A gas ioniser screws into the shell of a wafer dryer's bowl and points radially at the wafers, so that they come out without a charge; this part gives it its thread and its sealing face. The shell is 316L, 248.4 mm in bore and 1.9 mm thick, with a 22.4 mm hole 40 degrees from the top. Below its sealing face the 105 g ioniser has 12 mm of G3/8 thread and then a 12 mm thick nose that ends 17 mm from that face, and its O-ring groove is 20.5 mm across; the nose must stand a few millimetres into the bowl so that it drips there, the thread may not, deionized water and nitrogen at up to 100 °C reach the joint, and we build 300 bowls a year.

The shell is only 1.9 mm thick, less than two pitches of a G3/8 thread, so the ioniser needs a welded boss. I turn it from 316L bar, like the shell, tap it right through, and electropolish it with the bowl.

Its length follows from the ioniser. At 14 mm it covers the 12 mm of thread, and lets the nose, which ends at 17 mm, stand 3 mm into the bowl.

The inner 2 mm are a 22 mm spigot, which enters the shell's hole with 0.2 mm a side and ends about flush with the bore. It can therefore be welded from inside too and dressed smooth, so that no gap between boss and shell is open to the rinse. The rest is 25.4 mm across: its shoulder rests on the shell and sets the depth, and its flat outer end is wide enough for the 20.5 mm O-ring groove.

The model, in FreeCAD:

```python
"""Ioniser boss. Its spigot ends flush with the shell's bore."""

import FreeCAD as App
import Part
from FreeCAD import Vector

G38 = 16.66
BOSS_D = 25.4
BOSS_L = 14
BOSS_SPIGOT = 22
BOSS_SPIGOT_L = 2


def post(d, z0, z1):
    return Part.makeCylinder(d / 2, z1 - z0, Vector(0, 0, z0))


boss = post(BOSS_SPIGOT, 0, BOSS_SPIGOT_L)
boss = boss.fuse(post(BOSS_D, BOSS_SPIGOT_L, BOSS_L))
boss = boss.cut(post(G38, 0, BOSS_L)).removeSplitter()

result = boss
Part.show(result)
```
